Please design the gear that turns a rotary table's spindle, one tooth for each turn of the hand crank, 36 turns to the revolution.

All heights are measured down from the shoulder under the spindle's journal. The spindle is 19.99 mm in diameter to 18 mm down, with a 6 mm wide key from 2 to 16 mm that stands 2.5 mm proud. A bearing starts at 19.2 mm. The worm's axis crosses 12 mm down, 36 mm from the spindle's axis. The worm is C45 steel, single start, right-hand: module 1.5, 20 degree flanks, 4.73 mm lead, 17.8 mm pitch diameter. The gear goes in with the spindle through a 60 mm bore.

Torque is 6 N m including drag. The gears run in grease, turned by hand. Our hobs cut straight across only. 3,000 wheels a year.

Thirty-six teeth at the worm's module give a pitch radius of 27.1 mm and 57.2 mm over the tips, which passes the 60 mm bore. I use phosphor bronze because it slides well on a steel worm and can be lapped to it.

The teeth are 10 mm wide and slanted by the 4.8 degree lead angle. Cut straight across, they first touch the worm at a point, so each wheel is lapped with its own worm until the flanks bear over 4 mm. Tooth force is 6 N m / 27.1 mm = 221 N. Over that 4 mm band, bending is about 221 / (4 x 1.5 x 0.38) = 97 MPa.

A 32 mm hub rises to the journal's shoulder and sets the tooth height; it also leaves the hob room to run out. The bore is 20 mm, with a broached keyway reaching 12.8 mm from the axis, 0.3 mm clear of the key. An M4 grub screw opposite the key holds the wheel on the spindle.

The part in FreeCAD (millimetres):

```python
"""Worm wheel.

Its origin is on the spindle's axis, level with the worm's axis, 12 mm below the journal's shoulder; z points up.
JOURNAL_L and WORM_Z count from the journal's top, 11 mm above that shoulder.
"""

import FreeCAD as App
import Part
from FreeCAD import Vector
from math import acos, asin, cos, degrees, pi, radians, sin, tan

CHAMFER = 0.5
SMALL_GRUB = 4
JOURNAL_L = 11
SEAT_D = 20
KEY_W = 6
MODULE = 1.5
TEETH = 36
FLANK = 20
BACKLASH = 0.08
WHEEL_W, HUB_D, KEYWAY_TO = 10, 32, 12.8
WORM_D = 18
WORM_Z = -23
HUB_TOP, HUB_GRUB_Z = -JOURNAL_L - WORM_Z, (WHEEL_W / 2 - JOURNAL_L - WORM_Z) / 2
LEAD_ANGLE = degrees(asin(MODULE / WORM_D))
LEAD = round(pi * MODULE / cos(radians(LEAD_ANGLE)), 2)
WHEEL_R = MODULE * TEETH / cos(radians(LEAD_ANGLE)) / 2


def polar(r, angle):
    return Vector(r * cos(radians(angle)), r * sin(radians(angle)), 0)


def flank(r):
    """Half the angle of a wheel tooth at radius r."""
    pitch_angle, angle = radians(FLANK), acos(min(1, WHEEL_R * cos(radians(FLANK)) / r))
    return degrees((LEAD / 2 - BACKLASH) / 2 / WHEEL_R + tan(pitch_angle) - pitch_angle - tan(angle) + angle)


radii = [WHEEL_R - 1.25 * MODULE, WHEEL_R - 0.2 * MODULE, WHEEL_R + MODULE]
twist = degrees(WHEEL_W / 2 * tan(radians(LEAD_ANGLE)) / WHEEL_R)
teeth = []
for at in range(0, 360, 360 // TEETH):
    rise, fall = ([polar(r, at + side * flank(r)) for r in radii] for side in (-1, 1))
    teeth += [
        Part.Arc(rise[0], rise[1], rise[2]).toShape(),
        Part.LineSegment(rise[2], fall[2]).toShape(),
        Part.Arc(fall[2], fall[1], fall[0]).toShape(),
        Part.LineSegment(fall[0], polar(radii[0], at + 360 / TEETH - flank(radii[0]))).toShape(),
    ]
outline = Part.Wire(teeth)

# Helical teeth, drawn as hobbed: lapping with the worm hollows each flank over 4 mm in place of a throat
blank = Part.makeLoft(
    [
        outline.rotated(Vector(0, 0, 0), Vector(0, 0, 1), side * twist).translated(Vector(0, 0, side * WHEEL_W / 2))
        for side in (-1, 1)
    ],
    True,
    True,
)
hub = Part.makeCylinder(HUB_D / 2, HUB_TOP - WHEEL_W / 2, Vector(0, 0, WHEEL_W / 2))
seat = Part.makeCylinder(SEAT_D / 2, HUB_TOP + WHEEL_W / 2, Vector(0, 0, -WHEEL_W / 2))
keyway = Part.makeBox(KEYWAY_TO, KEY_W, HUB_D, Vector(0, -KEY_W / 2, -HUB_D / 2))
grub = Part.makeCylinder(SMALL_GRUB / 2, HUB_D, Vector(0, 0, HUB_GRUB_Z), Vector(-1, 0, 0))

wheel = blank.fuse(hub).cut(seat)
top = max(wheel.Faces, key=lambda face: face.CenterOfMass.z)
result = wheel.makeChamfer(CHAMFER, top.Edges).cut(keyway).cut(grub)
Part.show(result)
```
